- Job: a slide surface on the floor of a robot's base, where a cable loop rolls and rubs as the robot turns.
- Datum: the turning axis; angles run anticlockwise from the front, seen from above.
- Floor: painted cast iron, flat from radius 92 to 131 mm, with fillets on both sides.
- Cable guard: steel spring coil, 28 mm across, centred on radius 116. It lies from 180° onward, to between 294° and 464° (104° in the next turn). Its own weight and the light spring force of its U press on the floor.
- Headroom: the ceiling is 141 mm above the floor. The guard turns up to it in a U, whose radius between plain floor and plain ceiling must stay above 55 mm.
- Guard holder: 22 mm round foot at radius 116, 180°, standing on the liner; its M5 screw goes into the floor.
- Earth terminal: M4 screw at radius 112, 150°, on bare iron; its tail reaches 14 mm toward 180°.
- Drains: four 6.6 mm holes at radius 108, at 45°, 135°, 225° and 315°; keep them open.
- Surroundings: cable grease, dust, some water.
- Quantity: 1,500 a year.

A steel coil rubbing on painted iron would wear through the paint, so I cover the floor with 1 mm self-adhesive PET. It needs no screws of its own. Each millimetre of thickness takes half a millimetre off the U's radius; at 1 mm that is (141 - 1 - 28) / 2 = 56 mm.

The ring runs from 186 to 260 mm in diameter, 1 mm clear of each fillet, so it lies flat. A 24 mm wide slot cuts right across it at 150° and leaves the earth terminal and its tail free. The guard never lies between 104° and 180°, so it doesn't meet the slot's edges.

The drain holes are 8 mm over 6.6 mm, which allows 0.7 mm of error in laying. A 5.5 mm hole passes the holder's screw.

Everything is a plain outline through flat sheet, so one steel-rule die cuts it in a stroke. At 1,500 a year that cheap tool is enough.

The part in build123d (millimetres):

```python
"""Floor liner. Self-adhesive; it leaves the drains and the earth lug free"""

import math
from build123d import *

def polar(radius, angle, centre=(0, 0)):
    return centre[0] + radius * math.cos(math.radians(angle)), centre[1] + radius * math.sin(math.radians(angle))


def circle_of(count, d, first=0, centre=(0, 0)):
    return [polar(d / 2, first + 360 * k / count, centre) for k in range(count)]


O = (0, 0)
CLEAR = {3: 3.4, 4: 4.5, 5: 5.5, 6: 6.6, 8: 9, 10: 11, 12: 13.5, 16: 18}
DRAINS = circle_of(4, 216, 45)
BASE_EARTH = polar(112, 150)
LOOP_R = 116
BASE_HOLDER = 180
FLOOR_LINER = (186, 260)
LINER_T = 1
CUT = Mode.SUBTRACT


def point(axis, spot, level):
    return Vector({"X": (level, *spot), "Y": (spot[0], level, spot[1]), "Z": (*spot, level)}[axis])


def at(axis, spot=O, level=0, way=1, spin=0):
    """A place whose z lies along the axis, or against it."""
    return Location(Plane(point(axis, spot, level), x_dir=point(axis, polar(1, spin), 0), z_dir=point(axis, O, way)))


def pierced(spots, d, axis="Z"):
    """Plain holes right through a plate."""
    with Locations(*[at(axis, spot) for spot in spots]):
        Cylinder(d / 2, 2000, mode=CUT)


with BuildPart() as part:
    with BuildSketch():
        Circle(FLOOR_LINER[1] / 2)
        Circle(FLOOR_LINER[0] / 2, mode=CUT)
        with Locations(BASE_EARTH):
            Rectangle(60, 24, rotation=math.degrees(math.atan2(*BASE_EARTH[::-1])), mode=CUT)
    extrude(amount=LINER_T)
    pierced(DRAINS, 8)
    pierced([polar(LOOP_R, BASE_HOLDER)], CLEAR[5])

result = part.part
```
